- The fixed internal gear of a miniature planetary reducer in a prosthetic finger.
- Meshes with three planets in each of four stages: 15 teeth, module 0.2, 25° pressure angle, centres 2.7 mm from the axis.
- All four stages lie in a length of 16 mm, between the motor's face and a bronze bush.
- Sits in an aluminium bore of 10 H7 and must not turn in it.
- Reaction torque: 0.6 Nm rated, 1.15 Nm when the finger is forced.
- Runs in grease. The planets are case-hardened.
- 1,000 a year.

Planets of 15 teeth on a 2.7 mm radius need 2 × 2.7 / 0.2 + 15 = 42 internal teeth. All four stages share that count, so one ring serves them all and a single broach pass cuts it from end to end. A thousand a year carry the cost of the broach.

The outside is 9.98 mm, which leaves a thin film for retaining compound in the bore. At 1.15 Nm over 16 mm of length the bond sees about 0.5 MPa. Behind the tooth roots only 0.54 mm of wall remains. Quenching could pull so thin a ring out of round, so it is 42CrMo4, turned and broached, then nitrided. A slight taper over the first 0.4 mm leads it into the bore.

The model, in CadQuery:

```python
"""Ring gear."""

from math import acos, cos, pi, radians, sin, tan
import cadquery as cq

MOTOR_D = 10
MOTOR_LENGTH = 40
CAN_LENGTH = 24
GEAR_MODULE, SUN_TEETH, PLANET_TEETH, GEAR_PRESSURE, GEAR_THINNING = 0.2, 12, 15, 25, 0.015
RING_TEETH = SUN_TEETH + 2 * PLANET_TEETH
RING_LENGTH = MOTOR_LENGTH - CAN_LENGTH


def turned(profile):
    """A piece revolved about z from its (r, z) profile."""
    return cq.Workplane("XZ").polyline(profile).close().revolve(360, (0, 0, 0), (0, 1, 0))


BONDED_R = MOTOR_D / 2 - 0.01


def gear_radius(teeth, modules=0.0):
    return GEAR_MODULE * (teeth / 2 + modules)


def spur_outline(teeth, root=-1.25, crest=1.0, thicker=-GEAR_THINNING):
    """Involute teeth with round roots, one of them toward +x; root and crest in modules from the pitch circle."""
    pitch, alpha, involute = gear_radius(teeth), radians(GEAR_PRESSURE), lambda a: tan(a) - a
    base, bottom, top = pitch * cos(alpha), gear_radius(teeth, root), gear_radius(teeth, crest)
    foot, head = max(base, bottom), min(top, gear_radius(teeth, 1))

    def spot(k, r, side=0):
        a = 2 * pi * k / teeth + side * ((pi * GEAR_MODULE / 2 + thicker) / 2 / pitch + involute(alpha) - involute(acos(min(base / r, 1))))
        return r * cos(a), r * sin(a)

    wire = cq.Workplane("XY").moveTo(*spot(0, foot, -1))
    for k in range(teeth):
        wire = (
            wire.threePointArc(spot(k, pitch, -1), spot(k, head, -1))
            .threePointArc(spot(k, top), spot(k, head, 1))
            .threePointArc(spot(k, pitch, 1), spot(k, foot, 1))
            .threePointArc(spot(k + 0.5, bottom), spot(k + 1, foot, -1))
        )
    return wire.close()


RING_GEAR = [(BONDED_R - 0.15, 0), (BONDED_R, 0.4), (BONDED_R, RING_LENGTH)]


def ring_teeth():
    return spur_outline(RING_TEETH, -1, 1.25, GEAR_THINNING)


result = turned([(0, 0), *RING_GEAR, (0, RING_LENGTH)]).cut(ring_teeth().extrude(RING_LENGTH))
```
